A trolley tows its cable carriers by a pin. This arm holds the pin out from the trolley's gear case.

Use the pin's axis as datum, with X along the runway. The gear case offers a flat, upright pad with two M8 threads at X = −122 and −152 mm, level with the pin. The pad ends at X = −173 and reaches 20 mm below the threads. The pin is a 16 mm sleeve, clamped against the arm's outer face by an M8 screw from its far end. The carrier takes hold of it 32 mm from that face.

Normally the pull is slight. If a cable snags, the trolley's drive pulls with 1 kN along X, either way. The air is damp. Twelve a year.

A snagged cable sets the size. The 1 kN pull acts 32 mm off the arm's face, 36 mm from the middle of an 8 mm plate, and bends it flat-wise with 36 N m. The weakest section is at a bolt hole, where 31 mm of the 40 mm width remains: 36,000 / 331 = 109 MPa. That is under half of S235's yield.

The arm is a straight strip with round ends, 192 mm long, so it needs no bend. Its 40 mm width just covers the pad's 20 mm below the threads. Two 9 mm holes, 30 mm apart, fix it to the pad and stop it from turning.

At the pin's axis it is tapped M8 right through the 8 mm, so the pin's screw needs no nut behind. The outline is laser-cut, the thread tapped afterwards, and the arm zinc-plated.

The model, in build123d:

```python
"""Tow arm. The pin's axis stands at X = 25 here, not at the origin; Z = 0 is the arm's outer face."""

import math
from build123d import *

UP = (0, 0, 1)
CUT = Mode.SUBTRACT


def cos(angle):
    return math.cos(math.radians(angle))


def sin(angle):
    return math.sin(math.radians(angle))


def spot(radius, angle, centre=(0, 0)):
    return centre[0] + radius * cos(angle), centre[1] + radius * sin(angle)


def bearing_of(a, b):
    return math.degrees(math.atan2(b[1] - a[1], b[0] - a[0]))


def grid(xs, ys):
    return [(x, y) for x in xs for y in ys]


CLEAR = {3: 3.4, 4: 4.5, 5: 5.5, 6: 6.6, 8: 9, 10: 11, 12: 13.5, 16: 17.5}
HOIST_AT = (-80, 295, 30)
CASE_SCREW_Z = (-17, -47)
TOW_ARM, TOW_X = (40, 8), 25


def belt(circles):
    """The outline that a belt takes round circles (x, y, radius), given anticlockwise."""
    pairs = list(zip(circles, [*circles[1:], circles[0]]))
    normals = [bearing_of(a, b) - math.degrees(math.acos((a[2] - b[2]) / math.dist(a[:2], b[:2]))) for a, b in pairs]
    with BuildSketch() as sketch:
        with BuildLine():
            for (a, b), normal, following in zip(pairs, normals, [*normals[1:], normals[0]]):
                Line(spot(a[2], normal, a), spot(b[2], normal, b))
                CenterArc(b[:2], b[2], normal, (following - normal) % 360)
        make_face()
    return sketch.sketch


def drilled(outline, holes=()):
    """An outline less holes, given as (diameter, places)."""
    with BuildSketch() as sketch:
        add(outline)
        for diameter, places in holes:
            with Locations(*places):
                Circle(diameter / 2, mode=CUT)
    return sketch.sketch


def plate_of(sketch, thickness):
    with BuildPart() as piece:
        extrude(sketch, thickness, dir=UP)
    return piece.part


TOW_SCREW_X = [HOIST_AT[0] + z for z in CASE_SCREW_Z]

outline = belt([(TOW_SCREW_X[1], 0, TOW_ARM[0] / 2), (TOW_X, 0, TOW_ARM[0] / 2)])

result = plate_of(drilled(outline, [(CLEAR[8], grid(TOW_SCREW_X, [0])), (8, [(TOW_X, 0)])]), TOW_ARM[1])
```
